This rod carries the force of an air cylinder's piston to a tool; 10,000 are needed a year. Distances are from the shoulder on which the piston seats, with the rod in. It then moves out 15 mm.

- Behind the shoulder: a piston with a 6 mm hole, a face O-ring 6 × 1.5 in a 9.6 mm recess, and an M6 flange nut, 6 mm high, seated at 6.7. The cylinder's floor is at 14.2, and the stop may give 0.5.
- In front: a 12 mm bush from 17.2 to 25.2, then a lip seal and wiper ending at 30.6. The free lips are 11.6 mm wide.
- The mounting face is at 31. Beyond it the rod needs a female M6, 12 mm deep, and a hold for a spanner.
- Push 804 N, pull 692 N, nut clamp 2.1 kN.
- Damp, dusty air.

Damp air and a running seal call for a smooth, rust-resistant surface without plating, so I turn the rod from 303 stainless and grind it to 11.96 mm.

The spigot is 13.2 mm long. Its first 5 mm are plain, 5.96 mm, to centre the piston; the M6 thread covers the rest and fills the nut. Clamp plus pull on the thread's 20 mm² stays below 2,792 / 20 = 140 MPa. The shoulder overlaps the 9.6 mm recess and closes it over the O-ring.

At the tip, two flats 10 mm across and 5 mm long take the spanner. They lie on an 11.5 mm neck, narrower than the free seal lips, so the flats' edges do not cut them at assembly. A 20° ramp then spreads the lips. It starts at 31.4 mm, outside the wiper even with the rod in. The tip is drilled 15 mm deep for 12 mm of thread.

CAD program (build123d, mm):

```python
"""Rod."""

from math import radians, tan
from build123d import *

PLAY = 0.04  # running and slip fits, off the shaft
CHAMFER = 0.5
LENGTH = 48
M6 = 6
M6_SINK = 6.6
BUFFER_PROUD = 1
PISTON_L = 12
NUT_L = 6
NUT_ROOM_L = 5.3
ROD_D, ROD_OUT, FLATS, FLATS_L = 12, 6, 10, 5
NECK_D, RAMP_ANGLE = 11.5, 20  # the flats lie on a neck that clears the rod seal's lips
RAMP_L = (ROD_D - PLAY - NECK_D) / 2 / tan(radians(RAMP_ANGLE))
TIP_THREAD_L, TIP_DRILL, TIP_DRILL_L = 12, 5, 15
SPIGOT_D, SPIGOT_THREAD_L = M6, 8.2
SPIGOT_L = PISTON_L - NUT_ROOM_L + NUT_L + CHAMFER
REAR_WALL = 4
PISTON_Z = REAR_WALL + BUFFER_PROUD
SHOULDER_Z = PISTON_Z + PISTON_L
ROD_L = LENGTH + ROD_OUT - SHOULDER_Z


def ring(outer, inner, start, length, mode=Mode.ADD):
    """Feature: a collar, or with Mode.SUBTRACT a groove or recess, about the axis."""
    with BuildSketch(Plane.XY.offset(start)) as face:
        Circle(outer / 2)
        if inner:
            Circle(inner / 2, mode=Mode.SUBTRACT)
    extrude(face.sketch, amount=length, mode=mode)


def rim(part, diameter, z):
    """The round edge of this diameter at this height."""
    edges = part.edges().filter_by(GeomType.CIRCLE).filter_by_position(Axis.Z, z - 0.01, z + 0.01)
    return edges.filter_by(lambda edge: abs(2 * edge.radius - diameter) < 0.01)


with BuildPart() as rod:
    # Shank, ramp for the rod seal, neck
    ring(ROD_D - PLAY, 0, 0, ROD_L - FLATS_L - RAMP_L)
    extrude(rod.faces().sort_by(Axis.Z)[-1], amount=RAMP_L, taper=RAMP_ANGLE)
    ring(NECK_D, 0, ROD_L - FLATS_L, FLATS_L)
    chamfer(rim(rod, NECK_D, ROD_L), CHAMFER)
    # Spigot for the piston, threaded at its end
    ring(SPIGOT_D - PLAY, 0, -SPIGOT_L, SPIGOT_L)
    ring(SPIGOT_D, 0, -SPIGOT_L, SPIGOT_THREAD_L)
    chamfer(rim(rod, SPIGOT_D, -SPIGOT_L), CHAMFER)
    # Tapped tip and spanner flats
    with Locations((0, 0, ROD_L)):
        CounterSinkHole(M6 / 2, M6_SINK / 2, TIP_THREAD_L, 90)
        Hole(TIP_DRILL / 2, TIP_DRILL_L)
    with BuildSketch(Plane.XY.offset(ROD_L)):
        with GridLocations(FLATS + ROD_D, 0, 2, 1):
            Rectangle(ROD_D, ROD_D)
    extrude(amount=-FLATS_L, mode=Mode.SUBTRACT)

result = rod.part
```
